Design the right hand of a small astronaut figure: a closed, gloved fist, dark against a white sleeve. People will pull the arm about by it, with up to 20 N at its lower end. It must not turn or come out.

Datum: shoulder axis at z 0, the arm's middle line as z axis, body side +x, front -y.

The forearm's two halves close round the wrist from front and back. They form a floor from z -32.5 to -33.9 with an opening x -5.3 to 2.7, y ±3.7. Above it the sleeve is free up to z -28.

The sleeve's lower edge, seen from the front, runs through (x, z) = (9, -40.5), (-0.7, -34.9), (-3, -38.8), (-4, -41.5), (-7.5, -41.7). The glove should tuck up to it. The figure's leg begins at x 8.8.

Indoor use, 100,000 a year.

A rectangular wrist, 7.8 x 7.2 mm, fills the opening with 0.1 mm a side, so the fist cannot turn. Above the floor it widens by 1 mm at each end in x, and this flange, 1.3 mm high, holds it in once the sleeve is closed.

The fist ends near z -48.7, about 15 mm below the floor, so 20 N bends the wrist with 300 N·mm. As a box with walls of about 1 mm it has a modulus near 49 mm³ and sees 6 MPa.

That leaves room to hollow it. A core enters through the wrist and runs down to z -46.4, which thins the palm to walls of 3 to 4 mm. Behind the thumb about 5.5 mm stay solid, too much for ABS to cool without a sink mark, so the mould needs a matt texture on the thumb to mask it. Black ABS, injection moulded, needs no paint.

The top edge follows the sleeve's edge a few tenths of a millimetre below it. Three 1 mm gaps make four fingers, and a thumb with two joint grooves lies across the front, reaching y -8. On the body side it ends at x 7.6, clear of the leg.

CAD program (build123d, mm):

```python
"""Right fist."""

from functools import cache
from build123d import *

DRAFT = 1.5
BOSS_DRAFT = 0.7
WRIST_X = (-2.6, 5.2)
WRIST_Y = 3.6
WRIST_Z = -32.4
WRIST_LIP = 1.3
FIST = [(-5.2, -38.4), (0.65, -35.1), (2.85, -38.9), (3.9, -41.65), (7.1, -41.85), (6.7, -45), (5.4, -47.3), (3, -48.7), (-2.8, -48.5), (-5.3, -46.2)]
FIST_Y = (-6.3, 5.8)
THUMB, THUMB_Y = [(0.6, -35.2), (2.7, -38.9), (-5.7, -44), (-7.6, -40.4)], -8
FINGER_PITCH = 2.8
Y = Vector(0, 1, 0)
Z = Vector(0, 0, 1)


def wall_along_y(outline, start, end, draft=0.0):
    """An outline in x and z, drawn from one y to another; it widens by the draft."""
    with BuildPart() as wall:
        with BuildSketch(Plane.XZ.offset(-start)):
            with BuildLine():
                Polyline(outline, close=True)
            make_face()
        face = wall.pending_faces[0]
        face = face if face.normal_at().Y * (end - start) > 0 else -face
        extrude(face, abs(end - start), taper=-draft)
    return wall.part


def fist_core():
    """The hollow that comes in through the wrist."""
    with BuildPart() as core:
        with BuildSketch(Plane.XY.offset(WRIST_Z + 3)):
            with Locations((sum(WRIST_X) / 2, 0)):
                RectangleRounded(WRIST_X[1] - WRIST_X[0] - 2.2, 2 * WRIST_Y - 2, 0.5)
        extrude(amount=17, dir=-Z, taper=BOSS_DRAFT)
    return core.part


@cache
def make_left_fist():
    (x0, x1), top = WRIST_X, WRIST_Z + WRIST_LIP
    wrist = [(x0, -42), (x1, -42), (x1, WRIST_Z), (x1 + 1, WRIST_Z), (x1 + 1, top), (x0 - 1, top), (x0 - 1, WRIST_Z), (x0, WRIST_Z)]
    with BuildPart() as fist:
        add(wall_along_y(FIST, -WRIST_Y, FIST_Y[1], -DRAFT))
        add(wall_along_y(FIST, -WRIST_Y, FIST_Y[0], -DRAFT))
        add(wall_along_y(THUMB, -WRIST_Y, THUMB_Y, -DRAFT))
        add(wall_along_y(wrist, -WRIST_Y, WRIST_Y, -BOSS_DRAFT))
        # Gaps between the four fingers, and the thumb's two joints
        gap = [(-6, -41.5), (-4.3, -41.5), (-4.3, -45.8), (-2.6, -47.4), (-2.6, -49), (-6, -49)]
        add([wall_along_y(gap, k * FINGER_PITCH - 0.5, k * FINGER_PITCH + 0.5) for k in (-1, 0, 1)], mode=Mode.SUBTRACT)
        root, _, _, tip = (Vector(x, THUMB_Y, z) for x, z in THUMB)
        for share in (0.3, 0.68):
            with Locations(Plane(root + (tip - root) * share, x_dir=tip - root, z_dir=Y)):
                Box(0.8, 10, 0.8, mode=Mode.SUBTRACT)
        add(fist_core(), mode=Mode.SUBTRACT)
    return fist.part


with BuildPart() as fist:
    mirror(make_left_fist(), about=Plane.YZ)

result = fist.part
```
